- Shuts the opening under a robot's outer arm through which fitters reach the timing belts.
- The opening is 100 × 56 mm, its long side along the arm, centred 143 mm from the elbow axis, in a flat aluminium floor 5 mm thick that can be threaded.
- Under the arm, the inner link swings past 7 mm below the floor.
- A stop block on that link sweeps everything within 82 mm of the elbow axis, almost touching the floor; a raised pad begins 209.6 mm from the axis.
- Belts run 13 mm above the floor. Fingers and dirt stay out; no other load.
- It comes off for belt changes. 1,000 a year, no tooling, and the arm should stay light.

With 7 mm to the swinging link, this has to be a flat sheet with nothing standing out. I take 2.5 mm of 5052 aluminium, light and just thick enough for a countersunk M3 head, whose cone is 1.75 mm deep. That leaves 4.5 mm over the link.

Lengthwise it must fit between the stop block's sweep and the raised pad. At 125 mm long and centred 146.5 mm from the elbow it runs from 84 to 209, overlapping the opening by 9 mm at one end and 16 at the other. At 84 mm wide it overlaps each side by 14. Four screws at ±50 and ±35 mm land in solid floor outside the opening.

The outline is laser cut with 14 mm corners, and the holes are drilled and countersunk afterwards. It is anodised.

CAD program (build123d, mm):

```python
"""Belt cover, drawn upside down: z = 0 lies against the arm's floor and z points down to the link. The origin is its middle, 146.5 mm from the elbow axis; x runs along the arm."""

from dataclasses import dataclass
from build123d import *

DOWN = (Align.CENTER, Align.CENTER, Align.MAX)
PITCH = {3: 0.5, 4: 0.7, 5: 0.8, 6: 1, 8: 1.25, 10: 1.5}  # ISO metric coarse
CLEAR = {3: 3.4, 4: 4.5, 5: 5.5, 6: 6.6, 8: 9, 10: 11}  # ISO 273 medium
SINK_M3 = 6.9  # ISO 10642 countersink


def pairs(y, *xs):
    return [(x, side * y) for x in xs for side in (-1, 1)]


@dataclass(frozen=True)
class Holes:
    """Like holes, with their mouths at z on a face; way is -1 where the mouths look down."""

    at: list
    z: float
    d: float
    depth: float
    how: str = "drill"  # or tap, ream
    way: int = 1
    blind: bool = False
    head: tuple = (0, 0)  # counterbore: diameter, depth
    sink: float = 0  # countersink diameter
    face: Location = Location()

    @property
    def core(self):
        """Diameter and depth of the drill under a thread."""
        return {8: 6.8}.get(self.d, self.d - PITCH[self.d]), self.depth + 3 * PITCH[self.d] * self.blind

    def mouths(self, above=0):
        return [self.face * Pos(x, y, self.z + self.way * above) * Rot(90 - 90 * self.way, 0, 0) for x, y in self.at]

    def seats(self):
        """Where the screw heads bear."""
        return self.mouths(-self.head[1])

    def threads(self):
        return [{"male": False, "d": self.d, "pitch": PITCH[self.d], "from": list(a.position), "to": list(b.position)}
                for a, b in zip(self.mouths(), self.mouths(-self.depth))]


BELT_COVER = (125, 84, 2.5)
BELT_COVER_AT = pairs(35, -50, 50)
BELT_COVER_HOLES = Holes(BELT_COVER_AT, BELT_COVER[2], CLEAR[3], BELT_COVER[2], sink=SINK_M3)


def drill(*groups):
    """Cuts the holes into the part that is being built."""
    for holes in groups:
        with Locations(*holes.mouths()):
            Cylinder(holes.d / 2, holes.depth, align=DOWN, mode=Mode.SUBTRACT)
            if holes.how == "tap" and holes.blind:
                Cylinder(holes.core[0] / 2, holes.core[1], align=DOWN, mode=Mode.SUBTRACT)
            if holes.head[0]:
                Cylinder(holes.head[0] / 2, holes.head[1], align=DOWN, mode=Mode.SUBTRACT)
            if holes.sink:
                Cone(holes.d / 2, holes.sink / 2, (holes.sink - holes.d) / 2, align=DOWN, mode=Mode.SUBTRACT)


def rounded(size, radius, at=(0, 0)):
    with BuildSketch() as sketch:
        with Locations(at):
            RectangleRounded(*size, radius)
    return sketch.sketch


def sheet(plan, thickness, *holes):
    with BuildPart() as part:
        extrude(plan, thickness)
        drill(*holes)
    return part.part


def belt_cover_blank():
    return rounded(BELT_COVER[:2], 14)


result = sheet(belt_cover_blank(), BELT_COVER[2], BELT_COVER_HOLES)
```
